Closing the front of a 28 mm air cylinder, this piece guides and seals a 10 mm rod and stops the piston at full stroke. From its inner end at 0, the cylinder opens to a 30 mm seat at 6.8 mm, air for the return stroke enters through a groove in the cylinder wall between 0.9 and 3.9 mm, and a washer held by a circlip bears on its outer end at 26.1 mm. It must hold a pressed bush of 10 × 12 × 15 mm, a rod seal of 10 × 16 × 4.5 mm fitted from outside, and an O-ring of 27 × 1.5 mm against the seat. A rubber ring, 20 mm outside and 12 mm inside, strikes the inner end with about 1.5 kN; air pressure reaches 8 bar. Quantity: 600 a year.

Bush seat, seal groove and outside must share one axis, so all three are turned in one chucking from 6061. The nose follows, and the piece is anodised.

The nose is 22 mm in diameter and 7 mm long. That backs the whole 20 mm stop ring and leaves a 3 mm gap to the cylinder wall, through which the return air flows. The shoulder then stands 0.2 mm clear of the seat's step, so pressure holds the gland outward against its washer and not on two faces at once.

The main diameter is 29.95 mm. Its O-ring groove has a 27.6 mm floor, which leaves 1.2 mm for a 1.5 mm cord: 20% squeeze. The bush sits from 5 to 20 mm in an H7 bore. The rod seal's groove, 16 mm wide and 5 mm deep, is open to the outside, so the seal can be changed without drawing the gland.

CAD program (OpenSCAD, mm):

```openscad
// Gland.

$fn = 96;

STROKE = 80;
PLATE_T = 15.5;  // base plate and face plate
BODY_L = 142.5;
BODY_FRONT = PLATE_T + BODY_L;
LEAD = 0.4;  // lead-in of holes and shaft ends
RING_W = 2;
PISTON_L = 26;
BUMPER_PROUD = 1.3;  // the rubber ring stands so far out of the piston, at either end
PISTON_Y = PLATE_T + BUMPER_PROUD;
GLAND_Y = PISTON_Y + PISTON_L + BUMPER_PROUD + STROKE;  // its nose ends the stroke
GLAND_SEAT_D = 30;
GLAND_PLAY = 0.05;
NOSE_D = 22;
NOSE_L = 7;
CIRCLIP_T = 1.2;
CIRCLIP_EDGE = 2.6;
COVER_T = 4;
GLAND_L = BODY_FRONT - CIRCLIP_EDGE - CIRCLIP_T - COVER_T - GLAND_Y;
GLAND_GROOVE_Z = 12;
GLAND_GROOVE_D = 27.6;
GLAND_CLEAR_D = 10.5;
ROD_BUSH_OD = 12;
ROD_BUSH_Z = 5;
ROD_SEAL_OD = 16;
ROD_SEAL_GROOVE_W = 5;
LIP_LEAD = 0.5;  // lead-in of a U-cup's seat
SMALL_LEAD = 0.3;
eps = 0.01;

d = GLAND_SEAT_D - GLAND_PLAY;

// Half section of the outside: x is the radius, y the height.
module body_profile() {
    polygon([
        [0, 0],
        [NOSE_D / 2 - LEAD, 0],
        [NOSE_D / 2, LEAD],  // the retract air flows round the nose
        [NOSE_D / 2, NOSE_L],
        [d / 2 - LEAD, NOSE_L],
        [d / 2, NOSE_L + LEAD],
        [d / 2, GLAND_L - LEAD],
        [d / 2 - LEAD, GLAND_L],
        [0, GLAND_L]
    ]);
}

// Half section of the stepped bore for the rod, its bush and its seal.
module bore_profile() {
    seal_z = GLAND_L - ROD_SEAL_GROOVE_W;
    polygon([
        [-eps, -eps],
        [GLAND_CLEAR_D / 2, -eps],
        [GLAND_CLEAR_D / 2, ROD_BUSH_Z],
        [ROD_BUSH_OD / 2, ROD_BUSH_Z],
        [ROD_BUSH_OD / 2, seal_z - SMALL_LEAD],
        [ROD_BUSH_OD / 2 + SMALL_LEAD, seal_z],
        [ROD_SEAL_OD / 2, seal_z],  // the seal's groove is open to the front
        [ROD_SEAL_OD / 2, GLAND_L - LIP_LEAD],
        [ROD_SEAL_OD / 2 + LIP_LEAD, GLAND_L],
        [ROD_SEAL_OD / 2 + LIP_LEAD, GLAND_L + eps],
        [-eps, GLAND_L + eps]
    ]);
}

module gland() {
    rotate_extrude()
        difference() {
            body_profile();
            translate([GLAND_GROOVE_D / 2, GLAND_GROOVE_Z])
                square([(GLAND_SEAT_D - GLAND_GROOVE_D) / 2, RING_W]);
            bore_profile();
        }
}

gland();
```
